A track's idler wheel is held between two side plates that slide forward to tension the track. This part is the front piece of one side plate. Datum: the idler's axis, x rearward, z up.

- The idler's axle is fixed by an M10 bolt at x 0, z 0, with a 20 mm washer.
- A cross plate, 10 thick, runs to the other side at x 110 to 120, z -36 to 52.
- A rear side plate, 8 thick, continues the side from x 115. Its edge there runs from z -44 to 38.
- The belt's inner face passes 98 mm from the axis.
- When the track drives in reverse at full torque, each side takes 3.5 kN rearward from the axle.
- It works in sandy water. 240 are needed a year.

This is a flat strut between an axle bolt and a cross plate, so it is laser-cut from 8 mm S235, the same thickness as the plate it continues.

Its rear edge lies at x 115, the middle of the cross plate, so that both side pieces and the cross plate meet at one welded seam. The edge is 82 mm high there, to match its neighbour. Forward it narrows to 42 mm and ends 22 mm ahead of the axle, rounded, well inside the belt and with room for the washer.

At the 11 mm bolt hole about 48 mm of height is left: 3,500 / (48 x 8) = 9 MPa. If the bolt's clamping slips, the hole's edge bears 3,500 / (10 x 8) = 44 MPa. Both are far below the steel's 235 MPa.

The model, in FreeCAD:

```python
"""Fork nose, in side view: x points rearward and y up, and the idler's axis is at x -300, y 128. The whole side is outlined, and then cut off at the seam."""

import FreeCAD as App
import Part
from FreeCAD import Vector
from math import acos, sin, tan

PLATE = 8  # brackets, arms, forks
CLEAR = {3: 3.4, 4: 4.5, 5: 5.5, 6: 6.6, 8: 9, 10: 11, 12: 13.5, 16: 17}
WHEEL_X, WHEEL_Z = 300, 128  # the sprocket is at +x, the idler at -x
FORK = [(-322, 146, 14), (-197, 166), (-170, 166), (-120, 130), (122, 130, 12), (122, 62), (-108, 62), (-153, 84), (-290, 84, 30), (-322, 104, 20)]
BRIDGE_X = -190
BRIDGE_T = 10


def outline(points):
    """A face through corners (x, y) or (x, y, radius)."""
    edges, corners = [], []
    for before, here, after in zip([points[-1], *points], points, [*points[1:], points[0]]):
        p = Vector(*here[:2])
        a, b = ((Vector(*q[:2]) - p).normalize() for q in (before, after))
        r = here[2] if len(here) > 2 else 0
        half = acos(max(-1, min(1, a.dot(b)))) / 2
        corners.append((p + a * (r / tan(half)), p + (a + b).normalize() * (r / sin(half) - r), p + b * (r / tan(half))) if r else (p,))
    for this, following in zip(corners, [*corners[1:], corners[0]]):
        if len(this) == 3:
            edges.append(Part.Arc(*this).toShape())
        if (following[0] - this[-1]).Length > 1e-6:
            edges.append(Part.LineSegment(this[-1], following[0]).toShape())
    return Part.Face(Part.Wire(edges))


side = outline(FORK).extrude(Vector(0, 0, PLATE))
hole = Part.makeCylinder(CLEAR[10] / 2, PLATE + 2, Vector(-WHEEL_X, WHEEL_Z, -1))
seam = BRIDGE_X + BRIDGE_T / 2
nose = Part.makeBox(2 * WHEEL_X, 2 * WHEEL_Z, PLATE + 2, Vector(seam - 2 * WHEEL_X, 0, -1))

result = side.common(nose).cut(hole)
Part.show(result)
```
